Inside a slim actuator, a compression spring pushes a loose half-nut toward the driven nut. Something has to hold the spring's far end and turn with the driven nut. Measure from the face of the driven nut's flange.

- Driven nut: 11 mm flange; external M10 x 0.5 thread from 1.0 to 2.8 mm.
- Half-nut: 9 mm flange whose spring face is at 3.8 mm; 6.6 mm body reaching 9.5 mm. It must float freely.
- Spring: 9 mm outside, 7 mm inside, 5.6 mm long when it gives its 35 N.
- Actuator bore: 13 mm, not turning. A sliding rod comes as near as 10.5 mm.
- Speed up to 820 rpm.
- The spring force must come out right without adjustment.
- Clean, greased interior; 900 a year.

To give the right force without adjustment, the sleeve must always stop in the same place. It screws down until its end meets the driven nut's flange, and its inner lip then stands at 9.4 mm: 5.6 mm from the half-nut's flange, the spring's working length. It is screwed home by hand, and a little threadlocker on the degreased thread keeps it there: backed off by 0.8 of a turn, it could touch the rod.

There is little room outside. An 11.8 mm diameter leaves 0.6 mm to the still bore, and a length of 10.1 mm leaves 0.4 mm to the rod. The 9.5 mm bore clears the half-nut's flange by 0.25 mm and leaves a 1.15 mm wall.

The lip is 0.7 mm thick, with a 7 mm opening in which the half-nut's body floats. Aluminium 6061-T6 is ample for 35 N and adds little to the spinning mass. Bore, thread and lip are turned in one chucking, so they run true together.

CAD program (CadQuery, mm):

```python
"""Spring sleeve. The face of the driven nut's flange, from which the brief measures, lies at z = 50.5."""

import cadquery as cq

EDGE = 0.3
FINE = 0.5  # pitch of the fine threads
BEARING_W = 4
BEARING_FROM = 42
BEARING_TO = BEARING_FROM + 2 * BEARING_W
NUT_FLANGE_T = 0.5
NUT_END = 53.3
SLEEVE_D, SLEEVE_THREAD_D, SLEEVE_LIP_D, SPRING_TO, SLEEVE_END = 11.8, 10, 7, 59.9, 60.6  # M10 x 0.5

NUT_FLANGE_TO = BEARING_TO + NUT_FLANGE_T
SLEEVE_THREAD_TO, SLEEVE_CORE = NUT_END + 1, SLEEVE_THREAD_D - FINE
SLEEVE_INSIDE = [(SLEEVE_CORE / 2, SPRING_TO), (SLEEVE_LIP_D / 2, SPRING_TO), (SLEEVE_LIP_D / 2, SLEEVE_END)]

sleeve = (
    cq.Workplane("XZ")
    .polyline([(SLEEVE_D / 2 - EDGE, SLEEVE_END), (SLEEVE_D / 2, SLEEVE_END - EDGE), (SLEEVE_D / 2, NUT_FLANGE_TO), (SLEEVE_THREAD_D / 2, NUT_FLANGE_TO),
               (SLEEVE_THREAD_D / 2, SLEEVE_THREAD_TO), (SLEEVE_CORE / 2, SLEEVE_THREAD_TO)] + SLEEVE_INSIDE)
    .close()
    .revolve(360, (0, 0, 0), (0, 1, 0))
)

result = sleeve
```
